Design the pinion that turns the tool head of a pipe-cutting robot. Distances run forward from the gearmotor's mounting face.

- Motor shaft: 8 mm, 21.5 mm long, with a flat 1 mm deep from 2 mm onward. It should carry torque only.
- Two drawn-cup needle bearings, 12 x 16 x 10, at 3 to 13 mm and 15.5 to 25.5 mm. Their needles run directly on this part.
- Mating gear: 40 teeth, module 1, 20 degrees, profile shift −0.4, at 27 to 40 mm, on a centre distance of 27 mm.
- Reduction: 40 to 14.
- Load: 38 N m at the gear at peak, both ways, about 4 rpm there.
- Greased, in a closed housing.

Sixty are needed a year.

At peak the teeth carry 38 / 0.020 = 1,900 N. The pinion overhangs its bearings, so the front one takes about twice that. This calls for a hard journal as well as hard teeth, so I make both in one piece of 16MnCr5: turned, hobbed, case-hardened, then ground on the journal.

Fourteen teeth would be undercut at 20 degrees. A profile shift of +0.4 avoids this and thickens their roots; the mating gear's −0.4 keeps the centre distance at 27 mm. The teeth are 12 mm wide and lie within the gear's 13.

The journal is 12 mm across and 25 mm long, and covers both bearings. A bore broached to the motor's flat drives it, leaving a wall of 2 mm. At 13.3 N m that wall sees about 50 MPa of shear. The two bearings carry the tooth load, and the motor's shaft, which ends inside the journal, has only to turn the pinion. Nothing in the pinion's shape keeps it from creeping along that shaft, so I set it there with retaining compound, with its teeth at 27.5 to 39.5 mm. The compound fills the bore's 0.04 mm of slack. It goes into the bore, not onto the shaft, so that the shaft pushes the surplus forward, away from the needles. Spur teeth give hardly any thrust, so a medium-strength grade is enough, and the pinion can still be drawn off to change the motor.

The model, in CadQuery:

```python
"""Roll pinion."""

from math import acos, cos, degrees, pi, radians, sin, tan
import cadquery as cq

NEAR, FAR = -1, 1
SIDES = (NEAR, FAR)
LEAD_IN = 0.5
FINE_BACKLASH = 0.08
ROLL_TEETH = (40, 14)
ROLL_SHIFT = 0.4
ROLL_GEAR_W = 13
ROLL_JOURNAL = (12, 25)
ROLL_GEARMOTOR = (32, 105, 20, 4, 26, 3, 8)


def polar(r, angle):
    return r * cos(radians(angle)), r * sin(radians(angle))


def flat_depth(d):
    return 1 if d > 4 else 0.5


def d_bore(d, start, end):
    """Bore for a motor's shaft with a flat."""
    r = d / 2 + 0.02
    flat = r - flat_depth(d)
    half = (r**2 - flat**2) ** 0.5
    return (
        cq.Workplane("XY", origin=(0, 0, start))
        .moveTo(flat, -half)
        .lineTo(flat, half)
        .threePointArc((-r, 0), (flat, -half))
        .close()
        .extrude(end - start)
    )


def flank(module, teeth, shift, backlash):
    """Radius and half angle (degrees) of a 20 degree involute tooth at its root, foot, middle and tip."""
    pitch_r, pressure = module * teeth / 2, radians(20)
    base, root, tip = pitch_r * cos(pressure), pitch_r + module * (shift - 1.25), pitch_r + module * (shift + 1)
    half = (module * (pi / 2 + 2 * shift * tan(pressure)) - backlash) / (2 * pitch_r) + tan(pressure) - pressure
    foot = max(base, root + module / 10)
    rows = []
    for r in (root, foot, (foot + tip) / 2, tip):
        a = acos(min(base / r, 1))
        rows.append((r, degrees(half - tan(a) + a)))
    return rows


def gear(module, teeth, width, shift, backlash):
    """A spur gear, with a tooth on +x."""
    rows = flank(module, teeth, shift, backlash)
    outline = cq.Workplane("XY")
    for k in range(teeth):
        rise, fall = ([polar(r, 360 * k / teeth + way * a) for r, a in rows] for way in SIDES)
        outline = outline.moveTo(*rise[0]) if k == 0 else outline.lineTo(*rise[0])
        outline = (
            outline.lineTo(*rise[1])
            .threePointArc(rise[2], rise[3])
            .lineTo(*fall[3])
            .threePointArc(fall[2], fall[1])
            .lineTo(*fall[0])
        )
    return outline.close().extrude(width)


def make_roll_pinion():
    """Its journal runs in two needle bearings, and its bore has the flat of the motor's shaft. Its z points forward from the back of the teeth, 27.5 mm ahead of the motor's face."""
    d, length = ROLL_JOURNAL
    wheel = gear(1, ROLL_TEETH[1], ROLL_GEAR_W - 1, ROLL_SHIFT, FINE_BACKLASH)
    journal = cq.Workplane("XY").circle(d / 2).extrude(-length).faces("<Z").edges().chamfer(LEAD_IN)
    # The flat drives it; medium-strength retaining compound, put into the bore, keeps it from creeping along the shaft
    return wheel.union(journal).cut(d_bore(ROLL_GEARMOTOR[-1], -length, ROLL_GEAR_W))


result = make_roll_pinion()
```
